A generator set hangs from two of these on vertical slings.

- Sits across a steel channel, sunk in the roof: 124 wide inside, 4 mm walls 71 high above its floor, inside bend radii of 4. Rain runs along the channel and must get past.
- Takes a shackle with a pin of up to 28 and pin bosses up to 60 across, which must turn clear of the channel's floor.
- Nothing may stand above the roof, which is 73 above the channel's floor.
- Pull: 12.5 kN straight up, half of twice the set's weight.
- Outdoors, coated together with the roof.
- Quantity: 600 a year.

The channel is steel and the pull is upward, so I weld in a plate of S235 that spans it from wall to wall. Welds along both walls and the floor share the load. It is laser cut from 12 mm plate and tumbled, so that the coating holds on its edges.

The hole is 33, an easy fit for a 28 pin, and its centre is 40 above the floor. Even with the pin resting on the bottom of the hole, a 60 boss clears the floor by 7.5.

The top is at 72, 1 below the roof. That leaves 15.5 above the hole. Tearing out there means shearing two strips: 12,500 / (2 x 15.5 x 12) = 34 MPa, which is low for this steel.

The lower corners are cut off by 8. They clear the channel's bends and leave two gaps through which rain drains. The upper corners are cut by 20, so no point sticks up beside the shackle.

The model, in CadQuery:

```python
"""Lifting eye. Its sniped corners clear the channel's bends and let the rain out."""

import cadquery as cq

ROOF_H = 90
PLATE = 4
POCKET_W = 124
POCKET_Z = 17
EYE_T = 12
EYE_D = 33
EYE_Z = 40

x, top, snipe = POCKET_W / 2, ROOF_H - POCKET_Z - 1, 2 * PLATE

# XZ faces -y, so the plate is extruded backwards to run from y = 0 to EYE_T
result = (
    cq.Workplane("XZ")
    .polyline([(-x, snipe), (snipe - x, 0), (x - snipe, 0), (x, snipe), (x, top - 20), (x - 20, top),
               (20 - x, top), (-x, top - 20)])
    .close()
    .moveTo(0, EYE_Z)
    .circle(EYE_D / 2)
    .extrude(-EYE_T)
)
```
